- A camera gimbal's pan motor hangs under a plate. This piece shields it and limits its swing. Datum: the motor's back face, z = 0, motor toward +z, on its axis.
- Motor: 34 mm across, 20.5 long. Four M2.5 screws on a 27.5 mm circle, at 45° to the axes, come through the plate into its back.
- Its lead leaves the back at radius 13.3 on −y. Other leads, with plugs up to 6 mm, pass the middle.
- An arm 24 mm wide turns with the motor from z 20.5 to 23. It points to −y at rest and must stop at 122° each way.
- Stop load: 0.07 N m motor torque.
- Light rain and dust; the motor needs air.
- 150 a year.

Stop and shield can be one piece because both sit round the motor's rim. It is a cup with 2 mm walls, clamped between plate and motor by the motor's own screws. Sintered PA12 suits the undercut shape at this number.

The cup widens from 40 to 44 mm and its lip turns in again to 37 mm, which leaves a 1.5 mm gap round the turning motor. It ends at z 19, 1.5 mm short of the arm. Eighteen windows, 3 × 7 mm, let air through the side.

On +y a lug rises from the lip to z 23, the full thickness of the arm. Its flanks are cut to lie flat on the arm's edges at 122°, so the contact is a face, not a corner. The torque gives about 4 N there, which nylon takes easily.

The floor has a 15 mm eye for the plugs, with a 3.3 mm slot toward −y into which the motor's lead slips.

The part in build123d (millimetres):

```python
"""Pan shroud. The pan motor's back lies at z = 0, the motor toward +z. The pan arm's edges meet the lug at the ends of its swing."""

import math
from build123d import *

CLEAR = {2: 2.3, 2.5: 2.8, 3: 3.3, 4: 4.4, 5: 5.3}  # clearance holes
PAN_STOP = 122
SHROUD_D, SHROUD_H, SHROUD_T, SHROUD_RIBS = 44, 21, 2, 18
GM_H = 20.5
GM_BASE_PCD = 27.5
GM_LEAD_R = 13.3
GM_EYE = 15
LINK_T = 2.5
LINK_W = 24


def polar(r, angle, across=0):
    a = math.radians(angle)
    return r * math.cos(a) - across * math.sin(a), r * math.sin(a) + across * math.cos(a)


def bolt_circle(d):
    return [polar(d / 2, a) for a in (45, 135, 225, 315)]


def half_section(points):
    """The (radius, z) outline of a turned piece."""
    with BuildSketch(Plane.XZ) as s:
        Polygon(*points, align=None)
    return s.sketch


def discs(plane, places, d):
    with BuildSketch(plane) as s:
        with Locations(*places):
            Circle(d / 2)
    return s.sketch


def level(z):
    return Plane.XY.offset(z)


def motor_eye(toward):
    """A motor's plugs pass the eye, and its lead then slips into the slot."""
    with BuildSketch() as s:
        Circle(GM_EYE / 2)
        SlotCenterPoint((0, toward * GM_LEAD_R / 2), (0, toward * GM_LEAD_R), CLEAR[3])
    return s.sketch


r, rim, flank = SHROUD_D / 2, SHROUD_H - SHROUD_T, 180 - PAN_STOP
apex = LINK_W / 2 / math.sin(math.radians(flank))
with BuildPart() as p:
    revolve(half_section([(0, -SHROUD_T), (r - 2, -SHROUD_T), (r - 2, 4), (r, 7), (r, rim - 2), (r - 2, rim), (r - 3.5, rim),
                          (r - 3.5, rim - 1.5), (r - 2, rim - 3), (r - 2, 7.5), (r - 4, 4.5), (r - 4, 0), (0, 0)]), Axis.Z)
    with BuildSketch(level(8.5)):  # vents
        with PolarLocations(r - 1, SHROUD_RIBS):
            Rectangle(4, 3)
    extrude(amount=rim - 12, mode=Mode.SUBTRACT)
    with BuildSketch(level(rim - 2)):
        Polygon((0, apex), *[(s * r * math.tan(math.radians(flank)), apex + r) for s in (1, -1)], align=None)
        Circle(r, mode=Mode.INTERSECT)
        Circle(r - 3.5, mode=Mode.SUBTRACT)
    extrude(amount=GM_H + LINK_T - rim + 2)
    extrude(discs(Plane.XY, bolt_circle(GM_BASE_PCD), CLEAR[2.5]), -SHROUD_T, mode=Mode.SUBTRACT)
    extrude(motor_eye(-1), -SHROUD_T, mode=Mode.SUBTRACT)

result = p.part
```
